- Holds a plastic air tube, 3.9 to 4.1 mm across, against 63 N: a 50 N tug plus the air's push. It must let the tube in easily and let go when a button is pressed.
- Datum: the flat face of a support ring, 7.8 mm across, in an 8 mm bore. Depths count along the tube's way in.
- The support ring's opening is 6.5 mm to a depth of 0.3 mm, then a cone that reaches 4.2 mm at 2.3 mm.
- 0.35 mm above the datum lies the end of a fixed sleeve, 6.9 mm inside and 7.8 mm outside, which takes the pull.
- Button: a round nose, 4.8 mm at its tip, in four fingers with 0.6 mm slits between them. It moves from 0.2 mm above the datum to 0.9 mm below.
- 40,000 a year.

Teeth that lean along the tube's way in let it pass and bite when it is pulled back. A progressive die makes the whole ring from 0.15 mm strip. Hard 301 stainless gives the spring and keeps its edges.

Six teeth share the 63 N, about 10.5 N each. They are bent 65° and close to 3.7 mm, so they reach even a 3.9 mm tube. They go about 1.7 mm deep, inside the support's cone. Each is 1 mm wide, so none can drop into the button's 0.6 mm slits.

The ring is 7.8 mm outside and about 0.5 mm wide in the gaps between the teeth. It isn't clamped: 0.2 mm of the gap stays free, so the ring dishes as the teeth open and works as their spring. Roots rounded at 0.3 mm spare it from cracks. The opening that the button achieves is small and has to be tested on samples.

The model, in build123d:

```python
"""Gripper. A flat ring on z = 0 whose teeth lean away from the socket's mouth. The ring lies free and is the spring: it dishes when the teeth open."""

from math import cos, hypot, radians, sin
from build123d import *

BACK_RING_D = 7.8
GRIPPER_THICKNESS = 0.15
GRIPPER_TEETH = 6
TOOTH_ROOT, TOOTH_WIDTH, TOOTH_ROOT_R = 3.25, 1, 0.3  # the teeth are wider than the button's slits; round roots spare the ring
TOOTH_ROOT_WIDTH = TOOTH_WIDTH + 2 * TOOTH_ROOT_R
GRIPPER_BORE = 2 * (hypot(TOOTH_ROOT - TOOTH_ROOT_R, TOOTH_ROOT_WIDTH / 2) + TOOTH_ROOT_R)
TOOTH_ANGLE, TOOTH_BEND_R, TOOTH_TIP_D = 65, 0.75, 3.7  # the tips bite on ISO 14743 tube of 3.9 to 4.1
TOOTH_LENGTH = (TOOTH_ROOT - (TOOTH_BEND_R + GRIPPER_THICKNESS) * sin(radians(TOOTH_ANGLE)) - TOOTH_TIP_D / 2) / cos(radians(TOOTH_ANGLE))

with BuildPart(mode=Mode.PRIVATE) as tooth:
    with BuildSketch(Plane.XZ):
        with BuildLine():
            bend = JernArc((TOOTH_ROOT, GRIPPER_THICKNESS / 2), (-1, 0), TOOTH_BEND_R + GRIPPER_THICKNESS / 2, TOOTH_ANGLE)
            Line(bend @ 1, bend @ 1 + (bend % 1) * TOOTH_LENGTH)
        trace(line_width=GRIPPER_THICKNESS)
    extrude(amount=TOOTH_ROOT_WIDTH / 2, both=True)
with BuildPart() as gripper:
    with BuildSketch():
        Circle(BACK_RING_D / 2)
        with PolarLocations(0, GRIPPER_TEETH):
            Rectangle(TOOTH_ROOT, TOOTH_ROOT_WIDTH, align=(Align.MIN, Align.CENTER), mode=Mode.SUBTRACT)
    extrude(amount=GRIPPER_THICKNESS)
    with PolarLocations(0, GRIPPER_TEETH):
        add(tooth.part)
    # The gaps between the teeth
    with BuildSketch() as gaps:
        Circle(GRIPPER_BORE / 2)
        with PolarLocations(0, GRIPPER_TEETH):
            Rectangle(GRIPPER_BORE, TOOTH_WIDTH, align=(Align.MIN, Align.CENTER), mode=Mode.SUBTRACT)
        fillet([v for v in gaps.vertices() if hypot(v.X, v.Y) > TOOTH_ROOT], TOOTH_ROOT_R)
    extrude(amount=TOOTH_ROOT, both=True, mode=Mode.SUBTRACT)

result = gripper.part
```
